The lid of a bench thermal cycler turns on two friction hinges. We need the piece that ties each hinge shaft to the lid's steel carrier: 3,000 a year, one shape for both sides.

Measure from the hinge axis and the carrier's outer face, lid shut. Angles start from level rearward, upward positive.
- Carrier: 2 mm sheet with 4.3 mm holes 10 and 23 mm from the axis, both at 125°.
- Shaft: 8 mm, with flats 6 mm apart that face -25° and 155°. It projects 8 mm from the carrier and slides in after your part is mounted.
- Access: a key reaches in from behind at -25°, 4 mm outside the carrier.
- Room: 12 mm from the axis below, 10 mm behind, 29 mm above.

Each hinge resists with 1.2 N m, and the joint may have no play. Cap pressure adds up to 48 N per side. Damp air can reach it.

The joint must pass 1.2 N m without play, yet close only after the shaft is in. I laser-cut the hub from 8 mm S235 plate, drill and tap it, then zinc-plate it against damp.

It is a link of 39 x 16 mm with round ends. Two M4 threads match the carrier's holes 13 mm apart, so the hinge's torque puts 1,200 / 13 = 92 N on each screw.

The bore is 6.3 mm across its flats, so the shaft enters easily. Left loose, 0.3 mm of play on flats 5.3 mm wide would let the lid rock about 3 degrees either way. An M4 set screw at -25° therefore presses the shaft against the far flat. That flat lies 3 mm from the axis, which keeps the shaft centred.

The 8 mm plate uses the shaft's full projection. The set screw sits at mid-thickness, with 2 mm of steel on either side, so the same hub fits left and right.

The model, in FreeCAD:

```python
"""Hinge hub."""

import math
import FreeCAD as App
import Part
from FreeCAD import Vector


def sin(a): return math.sin(math.radians(a))


def cos(a): return math.cos(math.radians(a))


SHAFT_D = 8
SHAFT_FLATS = 6
HUB_T, HUB_R, HUB_ANGLE, HUB_SCREWS, GRUB_ANGLE = 8, 8, 125, (10, 23), -25  # angles from level, seen from the right

Z = Vector(0, 0, 1)


def double_d(d, flats):
    r, y = d / 2, flats / 2
    x = math.sqrt(r**2 - y**2)
    return Part.Face(Part.Wire([
        Part.LineSegment(Vector(-x, -y, 0), Vector(x, -y, 0)).toShape(),
        Part.Arc(Vector(x, -y, 0), Vector(r, 0, 0), Vector(x, y, 0)).toShape(),
        Part.LineSegment(Vector(x, y, 0), Vector(-x, y, 0)).toShape(),
        Part.Arc(Vector(-x, y, 0), Vector(-r, 0, 0), Vector(-x, -y, 0)).toShape(),
    ]))


def slot(length, r):
    return Part.Face(Part.Wire([
        Part.LineSegment(Vector(0, -r, 0), Vector(length, -r, 0)).toShape(),
        Part.Arc(Vector(length, -r, 0), Vector(length + r, 0, 0), Vector(length, r, 0)).toShape(),
        Part.LineSegment(Vector(length, r, 0), Vector(0, r, 0)).toShape(),
        Part.Arc(Vector(0, r, 0), Vector(-r, 0, 0), Vector(0, -r, 0)).toShape(),
    ]))


HUB_SPOTS = [Vector(r * cos(HUB_ANGLE), r * sin(HUB_ANGLE), 0) for r in HUB_SCREWS]

hub = slot(HUB_SCREWS[1], HUB_R).extrude(Vector(0, 0, HUB_T)).rotated(Vector(), Z, HUB_ANGLE)

shaft = double_d(SHAFT_D + 0.5, SHAFT_FLATS + 0.3).extrude(Vector(0, 0, HUB_T))
shaft = shaft.translated(Vector(0, 0.15, 0)).rotated(Vector(), Z, GRUB_ANGLE - 90)
hub = hub.cut(shaft)
for spot in HUB_SPOTS:
    hub = hub.cut(Part.makeCylinder(2, HUB_T, spot))
hub = hub.cut(Part.makeCylinder(2, HUB_R + 1, Vector(0, 0, HUB_T / 2), Vector(cos(GRUB_ANGLE), sin(GRUB_ANGLE), 0)))

result = hub.removeSplitter()
Part.show(result)
```
